This part carries the temple from the corner of a sunglasses front, and hides the rim's lock from view. The datum is the middle of the lock's flat front face, 2.4 mm wide and 2.6 mm high, to which it is brazed. The lock's moving lower half reaches 2.7 mm below the datum and stands 0.5 mm further back.

The temple, a strip 1.2 mm thick and 4.4 mm high, starts with its middle 7.4 mm outward, 12.1 mm behind and 0.6 mm below the datum, and points 74° away from the lock's face. A hinge knuckle with a foot 5.9 mm long is brazed to the inside, ending at that joint. The temple brings 137 N·mm of twist from 1 N at its tip. 100,000 pieces are made yearly.

One bent strip does the whole job. It has the temple's own section, 1.2 x 4.4 mm, so the two read as one line and the temple's end has a full face to lever on. At that height it also covers both halves of the lock, while its flat back stays clear of the moving one.

The front leg is 3.7 mm long and lies across the lock. The strip then turns 74° on a 2.2 mm middle radius. That leaves 1.6 mm inside, more than the strip's thickness, so it bends without cracking. The side leg is 11.5 mm long and flat, with room for the knuckle's foot well behind the bend.

The front leg is the critical place: 137 N·mm gives about 80 MPa in shear. Nickel silver suits the brazing at both ends, and 100,000 pieces pay for a progressive die.

The model, in CadQuery:

```python
"""End piece.

The origin is the middle of the strip's end at the lock: 1.55 mm inward of the datum, 0.6 mm in front of it
and 0.6 mm below it. X runs outward along the lock's face, Y forward and Z up.
"""

from math import acos, atan2, cos, degrees, radians, sin
import cadquery as cq

TILT, WRAP = 8, 6  # lean of the front and sweep of each lens
BASE_R = 130
CORNERS = [(23.9, 6.5, 6, 40), (14.9, 11.3, 10, 90), (-18.8, 11.5, 11, 55),
           (-9.8, -11.9, 12, 95), (11.2, -14.9, 10, 40), (16.3, -9.1, 12, 110)]
STRIP_T, STRIP_H, TOE_IN = 1.2, 4.4, 3.5
END_FRONT = 3.7
END_R = 2.2
END_SIDE = 11.5


def on_sphere(p):
    """A point of the flat lens shape, laid on the base curve so that circles stay circles."""
    scale = 1 / (1 + (p.Length / (2 * BASE_R)) ** 2)
    return cq.Vector(p.x, p.y, p.Length ** 2 / (2 * BASE_R)) * scale


def outer_side():
    """The bowed side of the rim that runs up to the outer corner."""
    (ax, ay, r, bow), (bx, by, next_r, _) = CORNERS[-1], CORNERS[0]
    a, b = cq.Vector(ax, ay), cq.Vector(bx, by)
    span, near, far = (b - a).Length, bow - r, bow - next_r
    turn = acos((near ** 2 + span ** 2 - far ** 2) / (2 * near * span))
    angle = atan2(by - ay, bx - ax) + turn
    hub = a + cq.Vector(cos(angle), sin(angle)) * near
    points = [hub + (p - hub).normalized() * bow for p in (a, (a + b) * 0.5, b)]
    return cq.Edge.makeThreePointArc(*map(on_sphere, points))


def toward_lens(line):
    """The direction across the rim, toward the lens, at the end of the line."""
    return (cq.Vector(0, 0, BASE_R) - line.positionAt(1)).cross(line.tangentAt(1))


LENS = (cq.Location((0, 0, 0), (1, 0, 0), -TILT)
        * cq.Location((0, 0, 0), (0, 0, 1), -WRAP)
        * cq.Location(cq.Plane.XZ()))
LOCK_X, LOCK_Y, _ = (LENS * cq.Location(toward_lens(outer_side()))).toTuple()[0]
END_BEND = degrees(atan2(LOCK_Y, -LOCK_X)) - 90 - TOE_IN

bend = radians(END_BEND)
outer_r, inner_r = END_R + STRIP_T / 2, END_R - STRIP_T / 2

end_piece = (
    cq.Workplane("XY", origin=(0, 0, -STRIP_H / 2))
    .moveTo(0, -STRIP_T / 2)
    .vLine(STRIP_T)
    .hLine(END_FRONT)
    .tangentArcPoint((-outer_r * sin(bend), -outer_r * (1 - cos(bend))))
    .polarLine(END_SIDE, END_BEND)
    .polarLine(STRIP_T, END_BEND - 90)
    .polarLine(END_SIDE, END_BEND + 180)
    .tangentArcPoint((inner_r * sin(bend), inner_r * (1 - cos(bend))))
    .close()
    .extrude(STRIP_H)
)

result = end_piece
```
